A robotic fish bends its tail with one 1.2 mm wire rope, and this part winds one half in while it pays the other out, 45 degrees each way. Heights count from the top of the upper bearing. The part sits on an upright 8 mm shaft that ends at 21 mm and has a 3 mm cross hole at 16.5 mm; it bears on the bearing's inner ring, 10.6 mm across, and must miss the outer ring, which starts at 11 mm. The rope runs at 6 mm height and 18 mm radius, and a 4 mm ball swaged to its middle must be held. Torque peaks at 4.2 N m, a pull of 233 N. Stay within 27.5 mm radius, and within 10 mm radius above 14.5 mm. Fitters must be able to hold it still while they tension the rope, and hands will touch it. One is needed, for dry indoor use.

The rope has to lie at an exact radius round the shaft, so I turn the drum from aluminium 6061-T6, with bore and groove in one set-up. The groove is 1.6 mm wide with its floor at 17.4 mm radius, which puts the middle of a 1.2 mm rope at 18 mm. The rim stands at 26 mm, 1.5 mm inside the limit, and keeps a slack rope in its groove.

A radial pocket of 4.1 mm takes the ball, so the rope can't slip. A 10.4 mm boss, 3 mm high, touches only the inner ring. The 18 mm hub carries the cross pin. A 16 mm pin reaches 4 mm into each wall, so at 4.2 N m each sees about 4200 / 12 = 350 N on 3 × 4 mm, or 29 MPa, which is low for this alloy.

A 3 mm hole in the rim takes a bar for tensioning. Four 6 mm holes go through the disc. Tumbling breaks the outer edges that hands and a slack rope meet. Its stones can't work at the floor of a groove 1.6 mm wide and 8.6 mm deep, so the two edges where the taut rope leaves the pocket are rounded by hand, with 1.4 mm abrasive cord drawn to and fro along the groove, across the pocket.

CAD program (FreeCAD, mm):

```python
"""Drum."""

import math
import FreeCAD as App
import Part
from FreeCAD import Vector

X = Vector(1, 0, 0)
Z = Vector(0, 0, 1)


def polar(radius, angle):
    return radius * math.cos(math.radians(angle)), radius * math.sin(math.radians(angle))


LEAD_IN = 0.3
PIN_D = 3
FRAME_TOP = 169
SHAFT_D = 8
SHAFT_TOP = 190
DRUM_D, DRUM_T, DRUM_LIFT, DRUM_BOSS, DRUM_HUB = 52, 9, 3, 10.4, 18
DRUM_H = SHAFT_TOP - FRAME_TOP
CABLE_D, CABLE_R, GROOVE_W = 1.2, 18, 1.6  # 7 x 19 stainless rope, 1200 N, against 233 N at the drive's limit; its radius here is its mean distance from the tail's middle plane, so the tail's end turns as far as the drum
DRUM_GROOVE, DRUM_PIN = 6, 16.5
DRUM_HOLES, DRUM_HOLE_D = [polar(13, 45 + 90 * k) for k in range(4)], 6
BALL_POCKET = (4.1, DRUM_D / 2 - CABLE_R + 1.1)
TOMMY_HOLE, TOMMY_AT = (3, 5), (-75, 9.4)  # a bar in the rim holds the drum while the cable is tensioned: size, angle and height


def through(d, point, direction):
    """A hole right through, centred on the point."""
    return Part.makeCylinder(d / 2, 100, point - direction * 50, direction)


def drill_point(d):
    return d / 2 / math.tan(math.radians(59))


def drilled(d, depth, angle, z):
    """A blind hole with the drill's point, from the rim towards the axis."""
    outward = Vector(*polar(1, angle), 0)
    start = outward * (DRUM_D / 2) + Z * z
    hole = Part.makeCylinder(d / 2, depth, start, -outward)
    tip = Part.makeCone(d / 2, 0, drill_point(d), start - outward * depth, -outward)
    return hole.fuse(tip)


def turned(profile):
    """A turned piece from its (radius, z) section, revolved about Z."""
    points = [Vector(r, 0, z) for r, z in profile]
    face = Part.Face(Part.makePolygon(points + points[:1]))
    return face.revolve(Vector(0, 0, 0), Z, 360)


def drum_profile():
    top = DRUM_LIFT + DRUM_T
    boss, rim, hub = DRUM_BOSS / 2, DRUM_D / 2, DRUM_HUB / 2
    floor = CABLE_R - CABLE_D / 2
    return [
        (0, 0),
        (boss - 0.2, 0),
        (boss, 0.2),
        (boss, DRUM_LIFT),
        (rim - LEAD_IN, DRUM_LIFT),
        (rim, DRUM_LIFT + LEAD_IN),
        (rim, DRUM_GROOVE - GROOVE_W / 2),
        (floor, DRUM_GROOVE - GROOVE_W / 2),
        (floor, DRUM_GROOVE + GROOVE_W / 2),
        (rim, DRUM_GROOVE + GROOVE_W / 2),
        (rim, top - LEAD_IN),
        (rim - LEAD_IN, top),
        (hub, top),
        (hub, DRUM_H - LEAD_IN),
        (hub - LEAD_IN, DRUM_H),
        (0, DRUM_H),
    ]


drum = turned(drum_profile())
drum = drum.cut(Part.makeCylinder(SHAFT_D / 2, DRUM_H))
drum = drum.cut(Part.makeCone(SHAFT_D / 2 + LEAD_IN, SHAFT_D / 2, LEAD_IN))
for x, y in DRUM_HOLES:
    drum = drum.cut(through(DRUM_HOLE_D, Vector(x, y, 0), Z))
drum = drum.cut(drilled(*BALL_POCKET, 0, DRUM_GROOVE))
drum = drum.cut(drilled(*TOMMY_HOLE, *TOMMY_AT))
drum = drum.cut(through(PIN_D, Vector(0, 0, DRUM_PIN), X))

result = drum.removeSplitter()
Part.show(result)
```
